Along each side of a drone's deck, one member ties the front arm beam to the rear one. With the middle of its axis as datum, the beams' flat upright faces cross that axis at 246.3 mm either way, at 56° to it, so that the gap is widest on the outboard side; the beams are 30 mm high and all tops and undersides must be flush. A hollow post, 20 × 10 mm with 1.5 mm walls and open to the air lower down, stands under the middle, covering 5 mm each way along the member and from 5 mm inboard to 15 mm outboard of its axis. Full thrust on one arm can put 57 N m of upright bending into it; it lives outdoors, and 240 are made a year.

A straight member between two flat faces is a sawn tube. I use 6061-T6, 30 × 30 mm, so that it lies flush with the beams in a flat welding jig.

With a 1.5 mm wall the section modulus is 1,550 mm³. If this rail took all 57 N m alone, it would see 37 MPa, well below the roughly 110 MPa that the alloy keeps beside a weld.

Both ends are cut 34° from square to lie on the beams' faces. The axis is 492.6 mm long.

Welding closes both ends, and the trapped air would blow through the last of the seam. A 3 mm vent in the middle of the underside lets it out. The hole opens into the hollow post, so it breathes through that and takes in no rain from above.

The part in CadQuery (millimetres):

```python
"""Outer rail."""

import math
import cadquery as cq

ARM_TUBE = (30, 30, 2)
RAIL_TUBE = (30, 30, 1.5)
VENT_D = 3  # lets the air out of closed tubes while they are welded
ARM_HALF = ARM_TUBE[0] / 2
HALF_W = 152
ARM_ROOT_X, ARM_ANGLE = 172, 56  # the arm axes meet in pairs on the centre line

w, h, wall = RAIL_TUBE
angle = math.radians(ARM_ANGLE)

# The rail's axis runs between the inner faces of the two arms
length = 2 * (ARM_ROOT_X + (HALF_W - w / 2) / math.tan(angle) - ARM_HALF / math.sin(angle))
mitre = w / 2 / math.tan(angle)  # how far each end runs out at the tube's side

result = (
    cq.Workplane("XY")
    .polyline([
        (mitre, -w / 2),
        (length - mitre, -w / 2),
        (length + mitre, w / 2),
        (-mitre, w / 2),
    ])
    .close()
    .extrude(h / 2, both=True)
)

# Bore of the tube
bore = cq.Workplane("XY").box(length + 4 * w, w - 2 * wall, h - 2 * wall).translate((length / 2, 0, 0))
result = result.cut(bore)

# Vent through the lower wall
vent = cq.Workplane("XY", origin=(length / 2, 0, -h / 2)).circle(VENT_D / 2).extrude(wall)
result = result.cut(vent)
```
